Each of a drone's six arms is a straight tube between a metal coupling at the body and a plastic motor pod. We need 300 tubes a year.

- Coupling: a seat 29.8 mm across and 30 mm long goes into the inner end, up to a flange. It has an M2.5 thread on each side, 20 mm from the flange, level with the tube's axis.
- Pod: a plug 29.8 mm across and 28 mm long goes into the outer end. A 2.2 mm tapping screw enters it from below, 14 mm from the pod's shoulder.
- From flange to shoulder: 225 mm.
- A loose collar with a 33 mm bore covers the first 6 mm of the tube and must slide 7 mm outward to free the arm. The heads of the M2.5 screws are 4.7 mm across and 1.4 mm high.
- Two 3.6 mm power leads and a 2 mm signal lead run inside.
- Load: 39 N upward, 274 mm from the flange, and 0.9 N m about the rotor's vertical axis.

With 29.8 mm seats at both ends and a 33 mm collar outside, a stock tube of 32 x 1 mm fits: the bore leaves 0.1 mm all round for glue, and the collar has 0.5 mm. It cannot pass the M2.5 screw heads, but needn't: it slides out to 13 mm from the flange, and they begin at 17.6 mm.

It is strong enough. At the flange the moment is 39 N x 274 mm = 10.7 N m, and 10.7 N m / 732 mm³ = 15 MPa, against about 270 for 6061-T6. The rotor rises only 0.3 mm as the tube bends, so it stays upright. Carbon tube would be lighter, but this one weighs just 59 g and costs a saw cut.

Glue carries the load, and three screws secure the joints. The two 2.9 mm holes at the inner end lie at mid-height, where thrust causes no bending stress. The 2.4 mm hole underneath is near the pod, where the moment is small.

The tube is sawn to 225 mm, drilled in a jig and painted, with the bonded ends masked.

CAD program (build123d, mm):

```python
"""Arm tube."""

from build123d import *

CLEAR = {2.2: 2.4, 2.5: 2.9, 3: 3.4, 4: 4.5}  # clearance holes by screw size
TUBE_D, TUBE_WALL, TUBE_L, TUBE_SCREW_X = 32, 1, 225, 20
POD_SCREW_X = 14


def round_arm(x, r, roll):
    """A place on a cylinder about the x axis, with z pointing outward; roll counts from the top."""
    return Rot(roll, 0, 0) * Pos(x, 0, r)


TUBE_HOLES = [(round_arm(TUBE_SCREW_X, TUBE_D / 2, roll), CLEAR[2.5]) for roll in (90, 270)] + [(round_arm(TUBE_L - POD_SCREW_X, TUBE_D / 2, 180), CLEAR[2.2])]

with BuildPart() as tube:
    with BuildSketch(Plane.YZ):
        Circle(TUBE_D / 2)
        Circle(TUBE_D / 2 - TUBE_WALL, mode=Mode.SUBTRACT)
    extrude(amount=TUBE_L)
    for place, d in TUBE_HOLES:
        with Locations(place):
            Hole(d / 2, 3)

result = tube.part
```
